Twelve covers a year are needed to hide and protect the barrel of a motion leg, with its two limit switches and their leads. Heights run from the lower face of the barrel's Ø298 mm foot, and angles anticlockwise from the leg's outward side. The cover starts at 15 mm and ends at 1,770 mm, where it butts against a cone with a skirt of 340 mm outside and 336 mm inside. Its lower end takes a steadying ring of 335.6 mm. Switches and leads reach out to a radius of 161 mm. The switches, at −140° and heights of 190 and 1,661 mm, must be fitted from outside. Grease nipples lie at −90° and −180°, at 263 mm. The moving rod draws 41 l/s of air in and out through the cover. It carries its own weight and light cables, indoors.

At 12 a year a drawn or extruded tube of this diameter makes no sense, so the cover is a flat 5052 sheet, laser cut with its holes, rolled and seam welded. The 2 mm sheet weighs about 10 kg at 1,755 mm long. At 340 mm outside it lies flush with the cone's skirt and leaves 7 mm outside the leads.

Four holes do all the work. Two of Ø50 mm face the switches: a spanner and the switch go in there, and filter plugs close them afterwards. They are also the breathing openings. 41 l/s through 3,930 mm² is about 10 m/s before the plugs' louvres narrow it. Two of Ø25 mm let a grease gun reach the nipples and take blind plugs.

The seam runs along the outward side, 90° or more from every hole, so no hole is cut through the weld.

CAD program (CadQuery, mm):

```python
"""Barrel cover. A rolled shell over barrel, switches and leads; its welded seam runs along +x.

+x is the leg's outward side, and z = 0 the cover's lower end, 15 above the lower face of the barrel's foot.
The constants in _Z count from the leg's lower joint, 720 below that face; those in _WAY are angles with the outward side at 90.
"""

import cadquery as cq

STROKE_IN, STROKE_OUT, LEAD = 560, 740, 32  # 1300 of stroke; screw 63 x 32
SPARE = 3.5 * LEAD  # travel beyond each end of the stroke, until the buffers are shut
YOKE_FACE = 195
MOTOR_L = 500
TAIL_T = 25
MOTOR_Z = YOKE_FACE + TAIL_T
FOOT_Z = MOTOR_Z + MOTOR_L
FOOT_H = 72
CLAMP_T = 14
CLAMP_GAP = 0.3  # under the clamp ring, so that its screws load the bearing
COVER_D, COVER_T, COVER_Z, COVER_L, COVER_SEAM = 340, 2, 735, 1755, 0.3  # the seam in degrees
CARRIER_Z = FOOT_Z + FOOT_H + CLAMP_GAP + CLAMP_T + SPARE + STROKE_IN
CARRIER_L = 125
CARRIER_FEED = 65
GREASE_Z = CARRIER_Z - STROKE_IN + CARRIER_FEED  # where it stands when the leg is parked
KEY_WAY = -90
ROD_FOOT_T = 30
SWITCH_OVER = 8
SWITCH_WAY = -50
SWITCH_Z = (CARRIER_Z - STROKE_IN - SWITCH_OVER, CARRIER_Z + CARRIER_L + ROD_FOOT_T + STROKE_OUT + SWITCH_OVER)
LOUVRE_D, PORT_PLUG_D = 50, 25  # a filter plug over each switch lets air and a spanner in, a blind one over each nipple the grease gun
SEAM_WAY = 90
COVER_HOLES = [*[(SWITCH_WAY, z, LOUVRE_D) for z in SWITCH_Z], *[(angle, GREASE_Z, PORT_PLUG_D) for angle in (0, KEY_WAY)]]


def radial_bore(angle, radius, z, d, depth):
    """The tool for a bore that goes inward from a place on a cylinder."""
    return (
        cq.Workplane("YZ", origin=(radius, 0, z))
        .circle(d / 2)
        .extrude(-depth)
        .rotate((0, 0, 0), (0, 0, 1), angle)
    )


part = (
    cq.Workplane("XZ")
    .moveTo((COVER_D - COVER_T) / 2, COVER_L / 2)
    .rect(COVER_T, COVER_L)
    .revolve(360 - COVER_SEAM, (0, 0, 0), (0, 1, 0))
)
for angle, z, d in COVER_HOLES:
    part = part.cut(radial_bore(angle - SEAM_WAY, COVER_D / 2, z - COVER_Z, d, 4 * COVER_T))

result = part
```
